A bench has a drawer full of switchgear above a toolbox space. This piece parts the two and carries the drawer's slides. 80 a year.

Datum: x from the middle, y back from the bench's front, z up from the top of the front rail.

- Posts, 50 mm deep, stand at the front with their inner faces at x = ±350. The rail over the opening has its underside at z = 207.
- A partition closes the rear at y = 760.
- The drawer is 670.6 mm wide, with a slide 12.7 mm thick on each side. Its underside is at z = 6.
- Slides: 45 mm high, 650 mm long, fixed by M4 screws at y = 70, 360 and 640, z = 56.
- Load: 45 kg in the drawer, pulled out by 450 mm, when its centre is 100 mm ahead of the bench.

Drawer and slides take up 696 mm of the 700 mm, which leaves 2 mm a side for the wall and its play. I cut one sheet of 1.5 mm DC01 by laser and bend up both sides, which gives floor and walls in one piece.

It runs from y = 4 to 760. The walls are 206 mm high and end 1 mm under the upper rail, as the bay has to slide in from the front before welding.

The sheet is 1.5 mm because 2 mm would leave no play at the sides: the bay would be 700 mm wide, and so is the gap between the posts, so it would jam. In 1.5 mm it is 699 mm wide outside. That gives 0.5 mm of play a side and keeps 696 mm inside for drawer and slides.

With the drawer out, each side carries 220 N, 170 mm ahead of the first screw. The second screw, 290 mm behind it, pulls back with 130 N, and the first bears 350 N. On a 6 mm hole in 1.5 mm sheet that is 39 MPa, which DC01 bears easily.

The holes are 6 mm because they take M4 rivet nuts, as the sheet is too thin for a thread. The nuts stand out behind the wall, and at y = 70 the first one clears the post.

The part in FreeCAD (millimetres):

```python
"""Drawer bay."""

import FreeCAD as App
import Part
from FreeCAD import Vector

X, Y, Z = Vector(1, 0, 0), Vector(0, 1, 0), Vector(0, 0, 1)

BENCH_W = 800
TOP_Z = 780
TUBE = 50
MID_RAIL = 30
MID_RAIL_Z = 470
TOP_EDGE = 23
FRAME_TOP = TOP_Z - TOP_EDGE
OPENING = BENCH_W - 2 * TUBE
HEAD_Z = FRAME_TOP - TUBE
PARTITION_Y, BAY_T, BAY_FRONT = 760, 1.5, 4
BAY_PLAY = 0.5  # a side, between the posts
SLIDE_Z = 556
SLIDE_FIXING = (70, 360, 640)
FLUSH_NUT = (6, 10.5)


def rounded_block(half, z, height, radius):
    """A block as long as the bay, with its two lower long edges rounded."""
    length = PARTITION_Y - BAY_FRONT
    block = Part.makeBox(2 * half, length, height, Vector(-half, BAY_FRONT, z))
    middle = BAY_FRONT + length / 2
    edges = [e for e in block.Edges
             if abs(e.CenterOfMass.y - middle) < 0.01 and abs(e.CenterOfMass.z - z) < 0.01]
    return block.makeFillet(radius, edges)


BAY_Z = MID_RAIL_Z + MID_RAIL


def make_drawer_bay():
    t, half = BAY_T, OPENING / 2 - BAY_PLAY
    height = HEAD_Z - BAY_Z - 1
    # bends of inside radius t between the floor and the side walls
    bay = rounded_block(half, 0, height, 2 * t).cut(rounded_block(half - t, t, height, t))
    # each bore runs through both side walls
    bores = [Part.makeCylinder(FLUSH_NUT[0] / 2, OPENING, Vector(-OPENING / 2, y, SLIDE_Z - BAY_Z), X)
             for y in SLIDE_FIXING]
    return bay.cut(bores)


result = make_drawer_bay()
Part.show(result)
```
